Base of a robot's roller conveyor module, 680 x 760, lifted on and off as a unit. 200 a year. x, y from the middle.

Below is a 6 mm lid, 540 x 750:
- M8 threads at ±195, ±120; 8 mm dowels at ±195, 0
- screw heads, 13 wide and 8 high, at ±117.5, ±257.5
- socket for a 25 mm plug at 0, 305; the plug has a 4 mm key and mustn't turn.

Above, all on M6:
- roller rails at x ±75 and ±290, y ±362
- rail braces at ±326, ±240
- lift stands at ±296, ±69
- guide towers at ±245, ±120.

Side panels begin 65.5 above the tray's underside. Module and tote weigh about 160 kg. A 2 kN sideways blow goes from the towers through stiff bars and the M8 screws into the lid.

The tray locates everything and closes the module's underside, while the lid and the towers' bars take the heavy loads. So 2 mm S235 is enough, laser-cut in one go with every hole, bent four times and powder coated.

The edges stand 65 high. They stiffen the parts that overhang the lid, 70 a side, and meet the side panels with a 0.5 gap. Ears close the corners.

M6 clinch studs sit in the twenty 6 mm holes. Their heads are flush below, so the tray lies flat on the lid, and nuts go on from above. Dowel holes are 8.3 and screw holes 9, so the dowels find the place first. Four 18 mm holes clear the lid's screw heads. The plug's 25.4 hole has a notch 4.3 wide for its key.

The model, in OpenSCAD:

```openscad
// Deck tray.

$fn = 96;

SEAM = 0.5;
TOP_W = 680;
TOP_L = 760;
TRAY_H = 65;
TRAY_T = 2;
ROLLER_PITCH = 65;
CLEAR_8 = 9;  // clearance hole
WALL_X = 130;
NECK_Y = 274;
NECK_T = 4;
POST = 25;
POST_X = WALL_X - POST / 2;
POST_Y = NECK_Y - NECK_T - POST / 2;
MODULE_X = 3 * ROLLER_PITCH;
DOWEL_D = 8;
BULKHEAD_Y = 305;
BULKHEAD_D = 25;
PLUG_KEY_W = 4;  // a key clocks the module's plug in the tray, and a groove in its socket
PLUG_KEY_H = 2;
RAIL_STUD_X = [-290, -75, 75, 290];
RAIL_STUD_Y = 362;
BRACE_STUD_X = 326;
BRACE_STUD_Y = 240;
LIFT_X = 296;
ROD_Y = 120;
TOWER_STUD_X = 245;
STAND_STUD_Y = 69;
SIDES = [-1, 1];
eps = 1;

function corners_of(w, l) = [for (sy = SIDES, sx = SIDES) [sx * w / 2, sy * l / 2]];

MODULE_SPOTS = corners_of(2 * MODULE_X, 2 * ROD_Y);
TOWER_STUDS = corners_of(2 * TOWER_STUD_X, 2 * ROD_Y);
DOWEL_SPOTS = [for (s = SIDES) [s * MODULE_X, 0]];
TRAY_STUDS = concat(
    [for (s = SIDES, x = RAIL_STUD_X) [x, s * RAIL_STUD_Y]],
    corners_of(2 * BRACE_STUD_X, 2 * BRACE_STUD_Y),
    corners_of(2 * LIFT_X, 2 * STAND_STUD_Y)
);

// Holes through the tray's floor.
module holes(d, spots) {
    for (p = spots)
        translate([p[0], p[1], -eps])
            cylinder(d = d, h = TRAY_T + 2 * eps);
}

// Upright rectangle with its two bottom corners rounded.
module trough(w, r) {
    hull() {
        for (s = SIDES)
            translate([s * (w / 2 - r), r])
                circle(r);
        translate([-w / 2, TRAY_H - 1])
            square([w, 1]);
    }
}

// Sheet folded up at both sides, with bends of inner radius t.
module fold(w, length, t) {
    linear_extrude(length, center = true)
        difference() {
            trough(w, 2 * t);
            translate([0, t])
                trough(w - 2 * t, t);
        }
}

module deck_tray() {
    t = TRAY_T;
    x = TOP_W / 2;
    y = TOP_L / 2;
    ear_z = 2 * t + 1;
    ear_h = TRAY_H - ear_z;
    ear_y = y - t - SEAM;

    difference() {
        union() {
            rotate([90, 0, 0])
                fold(TOP_W, 2 * (y - 2 * t), t);
            rotate([90, 0, 90])
                fold(TOP_L, 2 * (x - 2 * t), t);

            // ears that close the corners
            for (low = [-y, y - t])
                translate([-x, low, ear_z])
                    cube([TOP_W, t, ear_h]);
            for (low = [-x, x - t])
                translate([low, -ear_y, ear_z])
                    cube([t, 2 * ear_y, ear_h]);
        }

        holes(CLEAR_8, MODULE_SPOTS);
        holes(DOWEL_D + 0.3, DOWEL_SPOTS);
        holes(18, corners_of(2 * POST_X, 2 * POST_Y));  // over the top plate's screw heads
        holes(6, concat(TRAY_STUDS, TOWER_STUDS));
        holes(BULKHEAD_D + 0.4, [[0, BULKHEAD_Y]]);

        // clocks the plug
        translate([-PLUG_KEY_W / 2 - 0.15, BULKHEAD_Y, -eps])
            cube([PLUG_KEY_W + 0.3, BULKHEAD_D / 2 + PLUG_KEY_H + 0.5, t + 2 * eps]);
    }
}

deck_tray();
```
